- Job: a spacer in the legs and feet of a toy robot built from bricks. It lifts the high end of a curved cover by one layer.
- Datum: centre of the underside.
- Below: one stud on the axis, 4.8 mm across and 1.7 mm high.
- Above, at 3.2 mm: the cover's socket, 4.77 mm wide, with at least 1.9 mm of height over the stud.
- Around it: other pieces on an 8.0 mm grid, so it has a cell 8.0 mm square.
- Load: held by friction alone. Two such stud joints side by side should part at about 16 N.
- A child from four years presses it on and pulls it off, indoors, many times.
- Fits can be held to ±0.01 mm.
- 400,000 a year.

The piece must grip a stud below and offer one above, within one layer. I mould it in ABS, which is stiff, holds its size and suits 400,000 a year.

The outside is 7.8 mm square, which leaves 0.2 mm between neighbours. The hollow is 4.77 mm square, so all four walls press on the 4.8 mm stud with 0.03 mm of interference. That leaves walls of 1.5 mm. The hollow is 2.1 mm deep, clear of the 1.7 mm stud, under a roof of 1.1 mm.

The stud on top is 1.7 mm high and fits under the cover's 1.9 mm. A 0.3 mm chamfer leads it in. A dimple underneath keeps it from being a thick lump that sinks as it cools. The gate sits in a pit 0.3 mm deep on the stud, so its scar cannot touch the cover.

The part in CadQuery (millimetres):

```python
"""Plate 1x1."""

import cadquery as cq

PITCH = 8.0
PLATE = 3.2
PLAY = 0.1  # off each outer side
STUD = 4.8
GRIP = 0.03  # by which a socket is smaller than its stud: a 1 x 2 plate parts at 16 N, a 2 x 4 at about 35 N
SOCKET = STUD - GRIP  # the circle that the walls leave for a stud
STUD_HIGH = 1.7
STUD_LEAD = 0.3
WALL = (PITCH - SOCKET) / 2 - PLAY
ROOF = 1.1
ROOM = PLATE - ROOF
DIMPLE, DIMPLE_END, DIMPLE_DEEP = 3.0, 2.6, 1.5  # under each stud, against sink marks
EDGE = 0.15
PIT, PIT_DEEP = 2.2, 0.3


def span(studs):
    """Outside length of a piece that covers so many studs."""
    return studs * PITCH - 2 * PLAY


def stud():
    return cq.Workplane("XY").circle(STUD / 2).extrude(STUD_HIGH).faces(">Z").edges().chamfer(STUD_LEAD)


def pit(at):
    """Room for the scar of a pin gate, at that point of a face."""
    return cq.Workplane("XY", origin=at).circle(PIT / 2).extrude(PIT_DEEP, both=True)


def room():
    """The hollow underside."""
    inside = span(1) - 2 * WALL
    dimple = cq.Solid.makeCone(DIMPLE / 2, DIMPLE_END / 2, DIMPLE_DEEP, pnt=cq.Vector(0, 0, ROOM))
    return cq.Workplane("XY").rect(inside, inside).extrude(ROOM).union(cq.Workplane(obj=dimple))


def block():
    """A plain plate: origin in the middle of its underside."""
    return (
        cq.Workplane("XY")
        .box(span(1), span(1), PLATE, centered=(True, True, False))
        .edges()
        .chamfer(EDGE)
        .union(stud().translate((0, 0, PLATE)))
        .cut(pit((0, 0, PLATE + STUD_HIGH)))
        .cut(room())
    )


result = block()
```
